In a robot arm whose elbow is driven from the shoulder, this link joins two levers, each 380 mm long, with pivots 1,050 mm apart. Each pivot has a spherical roller bearing, 40 × 80 × 23, on a pin whose 50 mm shank comes in from the lever's side. Take the bearings' middle plane as datum: both levers' faces lie 23 mm to one side of it, and the other side is open for fitting. The drive's peak of 7.7 kN m and a counterweight's 2.7 kN m act together. When the link stands 65° off square to the levers, their effective length is 161 mm, so it takes 65 kN in push or pull. It works in a dusty, oily shop; 1,000 are needed yearly.

At 65 kN, buckling comes first to mind. A bar of 54 by 36 mm has about 190,000 mm⁴ the weak way, and over 1,050 mm it buckles near 290 kN. That is over four times the load.

Ductile iron, sand cast, gives bar and eyes in one piece, with draft from a parting in the middle plane. The eyes are 112 across and milled to 40 wide, which leaves 3 mm to the levers. Tapered necks lead into the bar. At the eye about 1,400 mm² remain, so the mean stress is 46 MPa.

Each bearing seat is bored from the open side, 31.5 deep, and 0.02 tight. It ends at a shoulder with a cored hole of about 65, which the pin's shank passes freely. Both eyes are bored in one set-up, so they stay parallel. Four 6.6 mm holes take the fixture's screws.

The part in CadQuery (millimetres):

```python
"""Parallel rod."""

import math
import cadquery as cq

DRAFT = 1.5
STOCK = 3
PRESS = 0.04
TOOLING = 6.6

LOWER_ARM = 1050
BEARING_OUTSIDE, BEARING_WIDTH = 80, 23  # spherical roller bearing 22208 E/C3 with two sealing rings
ROD_WIDTH, ROD_EYE = 40, 56


def slab(lower, upper, height, edge):
    """A drafted body on the hull of two circles (z, radius), to both sides of the middle; its far edges are rounded."""
    (z0, r0), (z1, r1) = lower, upper
    s = (r0 - r1) / (z1 - z0)
    c = math.sqrt(1 - s**2)
    return (
        cq.Workplane("YZ")
        .moveTo(r0 * c, z0 + r0 * s)
        .lineTo(r1 * c, z1 + r1 * s)
        .threePointArc((0, z1 + r1), (-r1 * c, z1 + r1 * s))
        .lineTo(-r0 * c, z0 + r0 * s)
        .threePointArc((0, z0 - r0), (r0 * c, z0 + r0 * s))
        .close()
        .extrude(height, taper=DRAFT)
        .faces(">X")
        .edges()
        .fillet(edge)
        .mirror("YZ", union=True)
    )


def spun(points, z):
    """A body of revolution through (diameter, distance along X), at height z."""
    return (
        cq.Workplane("XY", origin=(0, 0, z))
        .polyline([(x, d / 2) for d, x in points])
        .close()
        .revolve(360, (0, 0, 0), (1, 0, 0))
    )


half = ROD_WIDTH / 2 + STOCK
rod = slab((60, 27), (LOWER_ARM - 60, 27), 18, 9)
for z, lower, upper in (
    (0, (0, ROD_EYE - 6), (170, 22)),
    (LOWER_ARM, (LOWER_ARM - 170, 22), (LOWER_ARM, ROD_EYE - 6)),
):
    eye = spun([(0, -half), (2 * ROD_EYE - 1.5, -half), (2 * ROD_EYE, 0), (2 * ROD_EYE - 1.5, half), (0, half)], z)
    eye = eye.faces("<X or >X").edges().fillet(4)
    core = spun([(0, -30), (66, -30), (64, 0), (66, 30), (0, 30)], z)
    rod = rod.union(slab(lower, upper, 19, 8)).union(eye).cut(core)

# for the fixture's screws
tooling = (
    cq.Workplane("YZ")
    .pushPoints([(0, z) for z in (140, 400, LOWER_ARM - 400, LOWER_ARM - 140)])
    .circle(TOOLING / 2)
    .extrude(ROD_WIDTH / 2, both=True)
)
rod = rod.cut(tooling)

# the milled sides
rod = rod.intersect(cq.Workplane("XY").box(ROD_WIDTH, 3000, 3000))

# the bearing seats, with a lead chamfer
seat = BEARING_OUTSIDE - PRESS / 2
mouth = ROD_WIDTH / 2
floor = mouth - (ROD_WIDTH + BEARING_WIDTH) / 2
for z in (0, LOWER_ARM):
    rod = rod.cut(spun([(0, floor), (seat, floor), (seat, mouth - 1), (seat + 2, mouth), (0, mouth)], z))

result = rod
```
